- Closes one end of a moulded polypropylene air distributor for good.
- Datum: the distributor's end face, 7.8 mm across.
- Its bore is 5.0 mm, opening to 5.6 mm over the last 0.5 mm.
- The nearest side port begins 3.0 mm in from the face and must stay open.
- A screw post stands close by: nothing may project more than 2 mm from the face or be wider than the bar.
- Air at up to 130 kPa, and vacuum of 40 kPa. No leak is allowed, and it is never opened again.
- 40,000 a year.

The air pushes with only 0.13 MPa x 19.6 mm² = 2.6 N, so tightness matters more than strength. The distributor is polypropylene. I mould the stopper in the same plastic and weld it, which leaves no seal to age.

A disc 1.2 mm thick covers the end face and gives the weld a land from the bore out to the rim. Below it a spigot of 5.03 mm presses into the 5.0 mm bore, so the stopper stays put and central until it is welded. The spigot is 2.5 mm long and ends 0.5 mm short of the side port. Its last 0.5 mm is chamfered to find the bore. It is hollow, a ring about 1.2 mm thick like the disc, so that no thick lump sinks as it cools.

The part in CadQuery (millimetres):

```python
"""Header stopper."""

import cadquery as cq

GRIP = 0.03  # interference on the diameter in the press fits
HEADER_R = 3.9
HEADER_BORE_R = 2.5

spigot = HEADER_BORE_R + GRIP / 2
stopper = (
    cq.Workplane("XZ")
    .polyline(
        [
            (0, 1.2),
            (HEADER_R - 0.1, 1.2),
            (HEADER_R, 0),
            (spigot, 0),
            (spigot, -2),
            (spigot - 0.3, -2.5),
            (spigot - 1.1, -2.5),
            (spigot - 1.2, 0),
            (0, 0),
        ]
    )
    .close()
    .revolve(360, (0, 0, 0), (0, 1, 0))
)

result = stopper
```
